Between a door gearmotor and its pinion sits a slip clutch for 2 N m, built round this hub, of which 2,000 are needed a year. Counted upward from the hub's lower face, the motor's 6 mm shaft (5.5 mm across its flat, with an M3 thread in the tip) ends at 7.46 mm; a friction washer 32 mm across and 1 mm thick lies under the pinion, whose 33 mm recess is 3 mm deep and whose 11 mm bore reaches up to 8 mm. Above the pinion come a disc spring pressed to 0.8 mm with 425 N, a 1.2 mm washer and a circlip for an 11 mm shaft, and none of that force may reach the motor's bearings.

The hub must close the spring's force within itself. A flange 32 mm across and 2 mm thick bears the friction washer inside the pinion's recess, and a circlip groove near the top holds the other end. The 425 N press on 7.6 mm² of groove wall, or 56 MPa, and a 1.5 mm land backs it.

The pinion slips round a 10.95 mm journal. I turn it all from stainless 303, which needs no plating on journal or bore.

The bore is a blind D with 0.02 mm of play a side, formed by a rotary broach that runs out into a small groove at 7.46 mm. Its 5 mm floor rests on the shaft's tip, and an M3 screw through it holds the hub there. The shaft's tip thus sets the hub's height, and the screw carries none of the spring's force. The circlip groove lies beyond the bore, where the hub is nearly solid.

The part in build123d (millimetres):

```python
"""Clutch hub. Fits a 6 mm D shaft, and is screwed onto its tip by the floor of the bore. Flange and circlip hold the spring's force within the hub."""

from build123d import *

PLATE = 3.04
LEAD_IN = 0.5  # chamfers on turned ends
CLEAR = {2: 2.4, 3: 3.4, 4: 4.5, 5: 5.5, 6: 6.6}
TOP_Z = 869
TOP_TOP = TOP_Z + PLATE
GEAR_W = 8
GEAR_Z = TOP_TOP + 2.5
SHAFT_D, SHAFT_FLAT, SHAFT_L, SHAFT_PLAY = 6, 5.5, 13, 0.02
CLUTCH_D = 11
CLUTCH_PLAY = 0.05
CLUTCH_FLANGE = (32, 2)
DISC_SPRING_H = 0.8
CLUTCH_WASHER, CIRCLIP, CIRCLIP_GROOVE, CIRCLIP_LAND = (11, 17, 1.2), (10.5, 14.1, 1), 1.1, 1.5  # DIN 988 and DIN 471, for 11 mm
CIRCLIP_Z = GEAR_W + DISC_SPRING_H + CLUTCH_WASHER[2]
CLUTCH_L, CLUTCH_BORE_L = CIRCLIP_Z + CIRCLIP[2] + CIRCLIP_LAND, TOP_Z + SHAFT_L - GEAR_Z
CHIP_GROOVE = (6.4, 0.9)
CUT = Mode.SUBTRACT
CENTRE = [(0, 0)]


def block(xs, ys, zs, mode=Mode.ADD):
    """A box between two values of x, y and z."""
    with Locations((sum(xs) / 2, sum(ys) / 2, sum(zs) / 2)):
        Box(*(abs(b - a) for a, b in (xs, ys, zs)), mode=mode)


def rods(points, d, z0, z1, mode=Mode.ADD, plane=Plane.XY):
    """Cylinders square to a plane, between two heights above it."""
    with Locations(*[plane.location * Pos(x, y, (z0 + z1) / 2) for x, y in points]):
        Cylinder(d / 2, abs(z1 - z0), mode=mode)


def tube(bore, d, length, z0=0):
    with BuildPart() as part:
        rods(CENTRE, d, z0, z0 + length)
        rods(CENTRE, bore, z0, z0 + length, CUT)
    return part.part


def d_shaft(z0, z1, play=0.0):
    with BuildPart() as part:
        rods(CENTRE, SHAFT_D + 2 * play, z0, z1)
        block((SHAFT_FLAT - SHAFT_D / 2 + play, SHAFT_D), (-SHAFT_D, SHAFT_D), (z0, z1), CUT)
    return part.part


with BuildPart() as part:
    rods(CENTRE, CLUTCH_FLANGE[0], 0, CLUTCH_FLANGE[1])
    rods(CENTRE, CLUTCH_D - CLUTCH_PLAY, 0, CLUTCH_L)
    chamfer(part.edges().sort_by(Axis.Z)[-1], LEAD_IN / 2)
    add(tube(CIRCLIP[0], CLUTCH_D, CIRCLIP_GROOVE, CLUTCH_L - CIRCLIP_LAND - CIRCLIP_GROOVE), mode=CUT)
    add(d_shaft(0, CLUTCH_BORE_L, SHAFT_PLAY), mode=CUT)
    rods(CENTRE, CHIP_GROOVE[0], CLUTCH_BORE_L - CHIP_GROOVE[1], CLUTCH_BORE_L, CUT)
    rods(CENTRE, CLEAR[3], 0, CLUTCH_L, CUT)

result = part.part
```
